Powered rollers on a pallet deck pass their drive from one to the next by chain. Design the driven end of a roller, welded to its tube.

Measured from the deck channel's inner face:
- bearing 20 × 47 × 14, from 8 to 22 mm, on a fixed 20 mm shaft
- two 10B-1 chains on 15 teeth each, middles at 15.5 and 42.5 mm
- guard walls between 62 and 70 mm, with 80 mm openings for the roller
- tube, 76.2 mm outside and 69.4 mm inside, from 81 mm on

A loose sleeve, 24 mm outside and 21 mm inside, fits between the roller's two bearings. It is pushed in through the tube, and must then rest within 1.5 mm of the axis until the shaft picks it up.

Each end carries 1.7 kN from the pallet, 3.5 kN of chain pull and 135 N m at peak. 600 a year.

Both tooth rows, the bearing seat and the weld spigot have to run true to each other, so they are turned from one bar. C45 lets the teeth be hardened; it needs preheating for the weld.

The seam lies 34 mm from the nearest teeth and 59 mm from the bearing seat, which keeps its heat off both, and 11 mm beyond the guard walls. A spigot 69.2 mm across and 15 mm long centres the tube.

The rows are 27 mm apart, which leaves 7.4 mm between the chains' pin ends. Their teeth are in line, so one cut makes a gap in both. The neck is 56 mm, about 2 mm clear of the chain plates.

The spigot's bore is 61 mm, so its blunt end stands 4.2 mm in from the tube's wall and stops a sleeve that slides along it; a bar in the sleeve's outer end has to lift it over. From there, cones lead the sleeve down to a land of 26.5 mm, which holds it within 1.25 mm of the axis. Once on the shaft, the sleeve clears the land by 0.75 mm. The bearing is pressed into a seat 16 mm deep, against a shoulder.

CAD program (CadQuery, mm):

```python
"""Sprocket head. Its origin lies on its outer end, 6 mm from the channel's inner face; z points toward the tube."""

import math
import cadquery as cq

CHAMFER = 1
ROLLER_BEARING = (20, 47, 14)
SEAT_GRIP = 0.02
CHAIN_PITCH = 15.875
TEETH, TIP_D, TOOTH_W, SEAT_R, FLANK_R, SEAT_ANGLE = 15, 83, 9, 5.2, 21, 125  # ISO 606 tooth form
TOOTH_TAPER = (4, 1)  # radial, axial
PITCH_R = CHAIN_PITCH / 2 / math.sin(math.pi / TEETH)
ROLLER_D, ROLLER_WALL = 76.2, 3.4
HEAD_SEAT = 16
HEAD_BORE = 40
NECK_D = 56
SPIGOT_LENGTH = 15
ROWS = (5, 32)
SHOULDER = 52
SPROCKET_HEAD = 75
HEAD_LAND, HEAD_LAND_D = (19, 24), 26.5  # holds the loose sleeve within 1.25 of the axis, and runs 0.75 clear of it on the shaft
NECK_BORE, BODY_BORE, BODY_START = 42, 61, 55  # cones between them lead the sleeve into the land
SPIGOT_D = ROLLER_D - 2 * ROLLER_WALL - 0.2


def tooth_gaps(height):
    """Cutters for the gaps between the teeth, from z = 0; the first gap lies on +x."""
    half, tip = math.radians(SEAT_ANGLE / 2), TIP_D / 2
    seat, way = cq.Vector(PITCH_R, 0), cq.Vector(-math.cos(half), math.sin(half))
    root, centre = seat + way * SEAT_R, seat + way * (SEAT_R + FLANK_R)
    top_angle = math.atan2(centre.y, centre.x) - math.acos((tip**2 + centre.Length**2 - FLANK_R**2) / (2 * tip * centre.Length))
    top = cq.Vector(math.cos(top_angle), math.sin(top_angle)) * tip
    flank = centre + ((root + top) * 0.5 - centre).normalized() * FLANK_R
    gap = (
        cq.Workplane("XY")
        .moveTo(top.x, -top.y)
        .threePointArc((flank.x, -flank.y), (root.x, -root.y))
        .threePointArc((PITCH_R - SEAT_R, 0), (root.x, root.y))
        .threePointArc((flank.x, flank.y), (top.x, top.y))
        .lineTo(top.x * 1.1, top.y * 1.1)
        .lineTo(top.x * 1.1, -top.y * 1.1)
        .close()
        .extrude(height)
        .val()
    )
    return cq.Workplane("XY").polarArray(0, 0, 360, TEETH).eachpoint(lambda loc: gap.moved(loc))


def tooth_row(z):
    """The turned blank of one row of teeth, from its near face to its far face."""
    r, (radial, axial) = TIP_D / 2, TOOTH_TAPER
    return [(r - radial, z), (r, z + axial), (r, z + TOOTH_W - axial), (r - radial, z + TOOTH_W)]


def head_hollow(length):
    """From the spigot's end to the land."""
    body, neck, land = BODY_BORE / 2, NECK_BORE / 2, HEAD_LAND_D / 2
    cones = [(body, BODY_START + body - neck), (neck, BODY_START), (neck, HEAD_LAND[1] + neck - land)]
    return [(body, length), *cones, (land, HEAD_LAND[1])]


def head_inside(length):
    seat, land, floor = (ROLLER_BEARING[1] - SEAT_GRIP) / 2, HEAD_LAND_D / 2, HEAD_LAND[0]
    return [*head_hollow(length), (land, floor + CHAMFER), (land + CHAMFER, floor), (HEAD_BORE / 2, floor), (HEAD_BORE / 2, HEAD_SEAT), (seat, HEAD_SEAT), (seat, CHAMFER), (seat + CHAMFER, 0)]


def head_spigot(z):
    return [(ROLLER_D / 2, z), (SPIGOT_D / 2, z), (SPIGOT_D / 2, z + SPIGOT_LENGTH - CHAMFER), (SPIGOT_D / 2 - CHAMFER, z + SPIGOT_LENGTH)]


def make_sprocket_head():
    neck = NECK_D / 2
    rows = [corner for z in ROWS for corner in [(neck, z), *tooth_row(z), (neck, z + TOOTH_W)]]
    profile = [(neck, 0), *rows, (neck, SHOULDER), (ROLLER_D / 2, SHOULDER), *head_spigot(SPROCKET_HEAD), *head_inside(SPROCKET_HEAD + SPIGOT_LENGTH)]
    head = cq.Workplane("XZ").polyline(profile).close().revolve(360, (0, 0, 0), (0, 1, 0))
    return head.cut(tooth_gaps(ROWS[1] + TOOTH_W + 1))


result = make_sprocket_head()
```
